Two angular-contact bearings, 25 x 37 x 7 mm, carry the shoulder of a robot arm. They are a matched pair, ground so that they have the right preload when both sets of rings are clamped at equal spacing. A 303 stainless ring already holds the outer rings 24.5 mm apart; its bore is 33.4 mm.

Design the piece that spaces the inner rings. It goes over a 24.99 mm journal and is clamped endwise between the two rings, whose faces reach out to 28.8 mm. It turns with the shaft inside the outer spacer. The arm tilts the joint with 2.4 N m, and lost preload would show as droop at the wafer. 200 a year.

Preload depends on the difference between the two spacers, not on either length alone. The sleeve is therefore turned slightly long and then ground on the same chuck as its outer ring, so that both come out at the same 24.5 mm. From then on they are kept as a pair. Using the same 303 stainless means that both lengthen alike as the joint warms.

The bore is 25.1 mm, so it slides over the journal and leaves the centring to the bearings. The outside is 28.5 mm. That keeps it within the faces of the inner rings, clear of the balls and shields, and leaves 2.4 mm to the outer spacer. The 1.7 mm wall gives 143 mm² to take the clamping force. Edges are broken by only 0.2 mm to keep the end faces wide.

The model, in build123d:

```python
"""Shoulder sleeve."""

from build123d import *

B71805 = (25, 37, 7)
SHOULDER_SPAN = 38.5


def outline(profile):
    """(radius, z) corners of a profile given as (diameter, z) or (diameter, z, chamfer)."""
    corners, out = [Vector(p[0] / 2, p[1]) for p in profile], []
    for k, (p, here) in enumerate(zip(profile, corners)):
        neighbours = corners[k - 1], corners[(k + 1) % len(corners)]
        out += [here + (n - here).normalized() * p[2] for n in neighbours] if len(p) > 2 else [here]
    return [(round(p.X, 4), round(p.Y, 4)) for p in out]


def section(profile):
    with BuildSketch(Plane.XZ, mode=Mode.PRIVATE) as sketch:
        Polygon(*outline(profile), align=None)
    return sketch.sketch


def tube(bore, outside, length, edge=0.2):
    return [(bore, 0, edge), (outside, 0, edge), (outside, length, edge), (bore, length, edge)]


SHOULDER_SLEEVE = tube(B71805[0] + 0.1, 28.5, SHOULDER_SPAN - 2 * B71805[2])

with BuildPart() as part:
    revolve(section(SHOULDER_SLEEVE))

result = part.part
```
